It closes the rear of a sensor's barrel and carries the cable. Datum: the barrel's rear end, plus outward.

- Barrel seat: 25.0 mm, down to a step at -6.5; its outer 1.1 mm widens to 25.7. O-ring 23 x 1.
- Cable nut: M12 x 1, 9 mm of thread, 0.6 Nm.
- A translucent plastic insert enters from outside. Its nose is 7.3 mm across up to -3.5, with an O-ring 7 x 1. It then widens from 8.7 to 9.5 mm, reached at -0.4. From +8.5 it is a thin cup that must not be squeezed. Its 10.6 mm collar rests on this part at +15.
- LEDs inside the insert, at +3, must show all round.
- Epoxy is poured into the barrel through this part, and the opening is then shut watertight.
- Hot wash jets; 50,000 a year.

Stainless 303 is turned from bar, as nearly every face is round; the cross holes are drilled afterwards.

The 6.5 mm flange is 25.04 mm, 0.04 mm tight in the barrel. Ahead of the press land, a groove of 23.5 mm leaves its ring a gap of 0.75 mm. The insert's ring has the same gap in an 8.8 mm bore.

The insert is gripped only where it is thick, in a 9.4 mm bore. Round its cup the bore opens to 9.6 mm. That leaves 0.59 mm of wall under the M12 root. The cable nut pulls with 0.6 / (0.2 × 0.012) = 250 N, or 13 MPa on 18.8 mm².

Four 2 mm holes let the light out. They open into a 10 mm relief, so the insert's O-ring doesn't scrape over their edges on its way in.

The epoxy goes in through a 2.9 mm hole in the flange, which a pressed 3 mm ball shuts.

The part in FreeCAD (millimetres):

```python
"""Plug shell. z = 0 is its inner face."""

import FreeCAD as App
import Part
from FreeCAD import Vector

LEAD_IN, LEAD_IN_L = 0.2, 0.5                 # where a press fit starts
RING_GAP, RING_ROOM = 0.75, 1.5               # height and length of a ring's room
RING_LEAD_L = 1.1
SEAT_D = 25
NECK_D = 12
NECK_L = 15
NECK_CHAMFER = 0.7
FLANGE_D, FLANGE_T = 25.04, 6.5               # pressed into the barrel
PILOT_D, PILOT_L, PILOT_CHAMFER = 24.9, 0.8, 0.25   # the land ahead of its O-ring
CUP_SEAT_D, CUP_SEAT_L, PLUG_SEAT_D = 9.6, 7, 9.4   # the insert's thin cup is backed, and only its thick part pressed
THROAT_D, THROAT_L, PLUG_SEAL_L = 7.5, 1.5, 3
WINDOW_D, WINDOWS, WINDOW_OFF = 2, 4, 3       # light holes round the neck
RELIEF_D, RELIEF_L, RELIEF_RAMP = 10, 2.4, 0.9   # keeps the O-ring off those holes' edges on its way in
FILL_D = 2.9
FILL_OFF = 8.5
SHELL_L = FLANGE_T + NECK_L
NOSE_D = 7.3
PLUG_SEAL_D = NOSE_D + 2 * RING_GAP


def section(*points):
    """A half section, from (diameter, z) corners, ready to revolve about z."""
    corners = [Vector(d / 2, 0, z) for d, z in points]
    return Part.Face(Part.makePolygon(corners + corners[:1]))


window, seal_end, cup = FLANGE_T + WINDOW_OFF, THROAT_L + PLUG_SEAL_L, SHELL_L - CUP_SEAT_L
low, high, root_d, land = window - RELIEF_L / 2, window + RELIEF_L / 2, SEAT_D - 2 * RING_GAP, PILOT_L + RING_ROOM
shell = section(
    (THROAT_D, 0), (PILOT_D - 2 * PILOT_CHAMFER, 0), (PILOT_D, PILOT_CHAMFER), (PILOT_D, PILOT_L), (root_d, PILOT_L),
    (root_d, land), (PILOT_D, land), (FLANGE_D, land + LEAD_IN_L), (FLANGE_D, FLANGE_T),
    (NECK_D, FLANGE_T), (NECK_D, SHELL_L - NECK_CHAMFER), (NECK_D - 2 * NECK_CHAMFER, SHELL_L),
    (CUP_SEAT_D + LEAD_IN, SHELL_L), (CUP_SEAT_D, SHELL_L - LEAD_IN_L), (CUP_SEAT_D, cup), (PLUG_SEAT_D, cup - LEAD_IN_L),
    (PLUG_SEAT_D, high + RELIEF_RAMP), (RELIEF_D, high), (RELIEF_D, low), (PLUG_SEAT_D, low - RELIEF_RAMP),
    (PLUG_SEAT_D, seal_end + RING_LEAD_L), (PLUG_SEAL_D, seal_end), (PLUG_SEAL_D, THROAT_L), (THROAT_D, THROAT_L),
).revolve(Vector(0, 0, 0), Vector(0, 0, 1), 360)

hole = Part.makeCylinder(WINDOW_D / 2, NECK_D, Vector(0, 0, window), Vector(1, 0, 0))
for i in range(WINDOWS):
    shell = shell.cut(hole.rotated(Vector(0, 0, 0), Vector(0, 0, 1), i * 360 / WINDOWS))
shell = shell.cut(Part.makeCylinder(FILL_D / 2, FLANGE_T, Vector(0, FILL_OFF, 0)))

result = shell
Part.show(result)
```
